- The rear base of a table-top manipulator. It holds four linear servos, a circuit board, a stop button and a supply socket.
- Datum: the servos' seating plane and the unit's axis, 31 mm above the table. Angles run anticlockwise as seen from the front.
- Servo tails: M3 threads at the corners of an 11.4 mm square about the axis, turned 60°, each with a 2.5 mm peg 5 mm further out, toward 60° from the top for one pair and 240° for the other. Thrust 10 N each, 15 N at stall.
- Three M4 rods, on a 21.5 mm radius at 60°, 180° and 300° from the top.
- Board: 116 x 62 mm, with M3 fixings at 108 x 53 mm.
- Stop button: 16 mm thread, 28 mm deep from its panel's upper face, pressed in its middle from above with 200 N.
- Supply socket: 8 mm thread. Ten servo leads reach the board from the front.
- Optical table: M6 on a 25 mm grid.
- Width up to 110 mm; 5 a year.

One tray of 2 mm aluminium 5052-H32 does all of it, laser-cut and bent: an upright for the servos in front, a panel at the rear, and the board flat between them. It is 146 mm long and 92 mm wide.

The panel's top is bent forward into a 30 mm shelf, so the button faces up. At 53 mm high it keeps the button's terminals 25 mm above the table and 15 mm above the board. The button sits 17 mm from the panel's face: 200 x 16 / (44 x 2² / 6) = 109 MPa at the bend, against a yield of about 190 MPa. The palm's force also falls inside the base, so it can't tip the unit.

Four 6.6 mm holes, 75 mm apart both ways, fit the table's grid. The board stands on self-clinching posts, over a window that saves 18 g. Two 16 mm holes take grommets for seven of the leads; the other three pass over the upright's top. The rod and post holes are drilled after bending: the rod holes to keep their height true, the post holes for a clean fit.

The part in build123d (millimetres):

```python
"""Bench foot. A tray with two upright ends: one carries the four servos, the other is the panel, with a shelf for the stop button. Its origin lies under the servos' seat, at table height; x points to the front."""

import math
from build123d import *

AXIS_HEIGHT = 31                    # of the unit's axis above the table
TIE_HOLE = 4.3
TIE_RADIUS = 21.5
TIE_ANGLES = (-60, 60, 180)
SEAT_PLAY = 0.2
M3_HOLE = 3.2
PAIR_ANGLES, CORD_PAIR_ANGLES = (0, 120, 240), (60, 240)
SEATS, CORD_SEATS = ([(angle, side) for angle in angles for side in (-1, 1)] for angles in (PAIR_ANGLES, CORD_PAIR_ANGLES))
SERVO_RADIUS, SERVO_SPACING = 13.5, 11.4
PEG_D = 2.5
PEG_AT = 5
FOOT_THICK, FOOT_BEND, FOOT_LONG, FOOT_WIDE, FOOT_HIGH, FOOT_TOP, FOOT_SKIRT, FOOT_CORNER = 2, 2, 146, 92, 53, 44, 10, 4
FOOT_WINDOW = (84, 40)
SHELF_LONG = 30
SHELF_DROP = 8
BENCH_HOLE = 6.6
BENCH_GRID = 75
BENCH_FIRST = 18.5
GROMMET_AT = (28.5, 18)
GROMMET_HOLE = 16
STOP_AT, STOP_HOLE = 17, 16.2       # on the shelf, from the panel's face
JACK_AT, JACK_HOLE = (20, 30), 8.2
POST_D = 4.2
BOARD_HOLES = (108, 53)
BOARD_FROM_FLANGE = 68


def round_axis(radius, angle):
    """A place in a plate, at an angle from the top, anticlockwise as seen from the front."""
    return Vector(-radius * math.sin(math.radians(angle)), radius * math.cos(math.radians(angle)))


def station(x):
    """The plane across the axis at x: its z points to the front, its y up."""
    return Plane((x, 0, AXIS_HEIGHT), x_dir=(0, 1, 0), z_dir=(1, 0, 0)).location


def seat(angle, side, radius=SERVO_RADIUS):
    return Rot(0, 0, angle) * Pos(-side * SERVO_SPACING / 2, radius)


def point(place, x=0, y=0, z=0):
    return (place * Pos(x, y, z)).position


CORD_SERVOS = [seat(*s, SERVO_SPACING / 2) for s in CORD_SEATS]
TIE_PLACES = [round_axis(TIE_RADIUS, angle) for angle in TIE_ANGLES]
GROMMET_PLACES = [Vector(side * GROMMET_AT[0], GROMMET_AT[1] - AXIS_HEIGHT) for side in (-1, 1)]
BENCH_PLACES = [(-BENCH_FIRST - k * BENCH_GRID, side * BENCH_GRID / 2) for k in (0, 1) for side in (-1, 1)]
BOARD_HOLE_PLACES = [(a * BOARD_HOLES[0] / 2, b * BOARD_HOLES[1] / 2) for a in (-1, 1) for b in (-1, 1)]
UPRIGHT = [(FOOT_WIDE / 2, 0), (FOOT_WIDE / 2, FOOT_SKIRT), (FOOT_TOP / 2, FOOT_HIGH - SHELF_DROP), (FOOT_TOP / 2, FOOT_HIGH)]     # half an outline, as (y, z)


def upright_holes(servos):
    """The cut holes of an upright that carries these servos by their tails, as (place about the axis, diameter)."""
    return [*[(s.position, M3_HOLE) for s in servos], *[(point(s, y=PEG_AT), PEG_D + SEAT_PLAY) for s in servos], *[(p, GROMMET_HOLE) for p in GROMMET_PLACES]]


FOOT_HOLES = upright_holes(CORD_SERVOS)


def upright_sketch(holes):
    """An upright as seen from the front, about the axis."""
    half = [(y, z - AXIS_HEIGHT) for y, z in UPRIGHT]
    with BuildSketch() as upright:
        Polygon(*half, *[(-y, z) for y, z in reversed(half)], align=None)
        fillet(upright.vertices().group_by(Axis.Y)[-1], FOOT_CORNER)
        for place, d in [*holes, *[(p, TIE_HOLE) for p in TIE_PLACES]]:
            with Locations(place):
                Circle(d / 2, mode=Mode.SUBTRACT)
    return upright.sketch


outer = FOOT_BEND + FOOT_THICK
with BuildPart() as foot:
    with BuildSketch(Plane.XZ):
        for inset, mode in ((0, Mode.ADD), (FOOT_THICK, Mode.SUBTRACT)):
            with Locations((-FOOT_LONG / 2, FOOT_HIGH / 2)):
                RectangleRounded(FOOT_LONG - 2 * inset, FOOT_HIGH - 2 * inset, outer - inset, mode=mode)
        with Locations((0, FOOT_HIGH)):
            Rectangle(FOOT_LONG - SHELF_LONG, FOOT_HIGH - outer, align=Align.MAX, mode=Mode.SUBTRACT)
    extrude(amount=FOOT_WIDE / 2, both=True)
    with BuildSketch(Plane.YZ):
        Polygon(*UPRIGHT, *[(-y, z) for y, z in reversed(UPRIGHT)], align=None)
    extrude(amount=-FOOT_LONG, mode=Mode.INTERSECT)
    fillet([e for e in foot.edges().filter_by(Axis.Z) if abs(e.center().X + FOOT_LONG - SHELF_LONG) < 0.1], FOOT_CORNER)
    with BuildSketch(Plane(station(0))):
        add(upright_sketch(FOOT_HOLES))
        with Locations((0, outer - AXIS_HEIGHT)):
            Rectangle(FOOT_WIDE, outer, align=(Align.CENTER, Align.MAX), mode=Mode.SUBTRACT)
    extrude(amount=-FOOT_THICK)
    with BuildSketch(Plane.YZ.offset(-FOOT_LONG)):
        with Locations(JACK_AT):
            Circle(JACK_HOLE / 2)
    extrude(amount=FOOT_THICK, mode=Mode.SUBTRACT)
    with Locations((STOP_AT - FOOT_LONG, 0, FOOT_HIGH)):
        Hole(STOP_HOLE / 2, FOOT_THICK)
    with BuildSketch():
        with Locations((-BOARD_FROM_FLANGE, 0)):
            RectangleRounded(*FOOT_WINDOW, FOOT_CORNER)
            with Locations(*BOARD_HOLE_PLACES):
                Circle(POST_D / 2)
        with Locations(*BENCH_PLACES):
            Circle(BENCH_HOLE / 2)
    extrude(amount=FOOT_THICK, mode=Mode.SUBTRACT)

result = foot.part
```
